- A receiver antenna has to be tied on behind a drone's tail, clear of the plates. This part carries it.
- Datum: midway between two round posts at floor level. The posts are 6 mm across, 35 mm high, and stand 17 mm to each side.
- The floor plate ends 9 mm behind the posts.
- Another soft part, 11 mm high, sits on the same posts above this one. A flat plate then closes the space at 35 mm, and neither part may rattle.
- It is pushed down the posts by thumb, before that plate goes on.
- Load: the antenna's few grams, vibration, and knocks on landing.
- 1,000 a year.

The posts leave 35 - 11 = 24 mm of height. I make the two sleeves 24.4 mm, so that the closing plate squeezes the soft stack by 0.4 mm and nothing rattles.

TPU stretches over the posts and bends when it is knocked. It is injection moulded with 1° of draft. The bores are 5.8 mm for 6 mm posts, but only along the lowest 8 mm. Above that they open to 6.2 mm and more, because a grip along the full length would be hard to push on by thumb. A 0.4 mm lead-in at the foot starts each sleeve on its post.

The web between the sleeves is 6 mm thick. It narrows to a tongue about 7 mm wide that ends 20.5 mm behind the posts, so 11.5 mm of it stands clear of the floor plate for the antenna's tie.

The part in CadQuery (millimetres):

```python
"""Antenna tongue."""

import cadquery as cq

BAY_H = 35
LEAD_IN = 0.4  # at the mouths of the soft pieces' bores
DRAFT = 1  # the TPU pieces are moulded, since the shop prints no TPU


def pair(x, y):
    """A place and its mirror image in the centre line."""
    return [(x, y), (-x, y)]


TAIL_POST = (17, 161)
POST_D = 6
SLEEVES = pair(TAIL_POST[0], 0)
SLEEVE_D, SLEEVE_BORE = 11, POST_D - 0.2  # they stretch over the standoffs
SLEEVE_SQUEEZE = 0.4  # the top plate presses mount and tongue down by this much
MOUNT_H = 11  # from its underside to the top plate
TONGUE_H = BAY_H - MOUNT_H + SLEEVE_SQUEEZE
TONGUE_T = 6
TONGUE_GRIP_H, TONGUE_RELIEF_D = 8, 6.2  # its long sleeves grip at the foot only, so that a thumb can push them on
TONGUE_OUTLINE = [(3.5, 20.5, 0.5), (3.5, 10.5, 1), (10, 9, 4), (19, 4, 1), (14, -2.5, 1), (10.5, 2.5, 2)]


def both_sides(half):
    """A closed outline from its right half."""
    return [(-x, y, r) for x, y, r in half if x] + half[::-1]


def rounded(corners):
    """The sketch inside corners (x, y, radius)."""
    points = [(x, y) for x, y, _ in corners]
    sketch = cq.Sketch().polygon(points + points[:1])
    for x, y, r in corners:
        sketch = sketch.vertices(cq.selectors.NearestToPointSelector((x, y, 0))).fillet(r).reset()
    return sketch


tongue = cq.Workplane("XY").placeSketch(rounded(both_sides(TONGUE_OUTLINE))).extrude(TONGUE_T, taper=DRAFT)
sleeves = cq.Workplane("XY").pushPoints(SLEEVES).circle(SLEEVE_D / 2).extrude(TONGUE_H, taper=DRAFT)
relief = (
    cq.Workplane("XY")
    .workplane(offset=TONGUE_GRIP_H)
    .pushPoints(SLEEVES)
    .circle(TONGUE_RELIEF_D / 2)
    .extrude(TONGUE_H - TONGUE_GRIP_H, taper=-DRAFT)
)

result = (
    tongue.union(sleeves)
    .faces("<Z")
    .workplane(origin=(0, 0, 0))
    .pushPoints(SLEEVES)
    .cskHole(SLEEVE_BORE, SLEEVE_BORE + 2 * LEAD_IN, 90)
    .cut(relief)
)
```
